In a three-stage planetary gearbox the planet carriers float endwise in one ring gear. A washer is needed at each end of the stack and between the carriers, so that they don't rub on each other or on the housing.

- Ring gear: 51.5 mm across its tooth tips. The front gap lies ahead of the teeth, in a 51.6 mm bore.
- Carriers: flat steel faces, 50.5 mm outside, with pin ends lying just below them.
- Housing face at the front: a ring from 43 to 51.6 mm diameter.
- Through the middle pass a 27 mm hub at the front and, elsewhere, nothing over 20.8 mm, assembly included.
- Each gap is 1.1 mm, end float included.
- Endwise force is small; the fastest carrier turns at about 3,550 rpm against a fixed face, in grease.
- The same washer should serve all four places: 1,600 a year.

One plain ring suits all four gaps. It is 51.1 mm outside, so the ring gear's tooth tips, or the bore at the front, centre it with 0.2 to 0.25 mm of play all round and it needs no seat of its own.

The 38 mm bore passes the 27 mm hub with room for grease, and it still reaches 2.5 mm inside the inner edge of the housing's seat, so the washer is supported across almost the full width of that ring.

At 1 mm thick it leaves 0.1 mm of float in each gap.

It is laser-cut from spring steel strip that is already hardened. The strip brings the flatness and the hard running faces with it, whereas a washer hardened after cutting could warp by more than the float.

The part in build123d (millimetres):

```python
"""Thrust washer."""

from math import acos, tan
from build123d import *

THRUST_WASHER = (38, 51.1, 1)


def corners(points, closed=True):
    """Works out chamfers and radii: (x, y, r) for each end of a line (r = 0) or an arc (r > 0 turns left)."""
    path = []
    for k, (x, y, *edge) in enumerate(points):
        if not edge or not closed and k in (0, len(points) - 1):
            path.append((x, y, 0))
            continue
        here, size = Vector(x, y), float(edge[0][1:])
        back, ahead = ((Vector(*points[(k + step) % len(points)][:2]) - here).normalized() for step in (-1, 1))
        rounded = edge[0][0] == "R"
        reach = size / tan(acos(back.dot(ahead)) / 2) if rounded else size
        start, end = here + back * reach, here + ahead * reach
        if not path or (Vector(*path[-1][:2]) - start).length > 1e-6:
            path.append((start.X, start.Y, 0))
        path.append((end.X, end.Y, rounded * size * (1 if ahead.cross(back).Z > 0 else -1)))
    return path


def outline(points, plane=Plane.XY):
    path = corners(points)
    with BuildSketch(plane) as sketch:
        with BuildLine():
            for (*start, _), (*end, radius) in zip(path[-1:] + path, path):
                if radius:
                    RadiusArc(tuple(start), tuple(end), -radius)
                else:
                    Line(tuple(start), tuple(end))
        make_face()
    return sketch.sketch


def section(outside, bore=()):
    """The half section of a turned piece; both profiles run from front to rear."""
    bore = bore or [(0, outside[0][1]), (0, outside[-1][1])]
    return outline([(d / 2, *rest) for d, *rest in [*outside, *reversed(bore)]], Plane.XZ)


def ring_section(bore, outside, start, end, *edge):
    return section([(outside, start, *edge), (outside, end, *edge)], [(bore, start, *edge), (bore, end, *edge)] if bore else ())


def washer(bore, outside, thick, *edge):
    with BuildPart() as ring:
        revolve(ring_section(bore, outside, 0, thick, *edge), axis=Axis.Z)
    return ring.part


result = washer(*THRUST_WASHER)
```
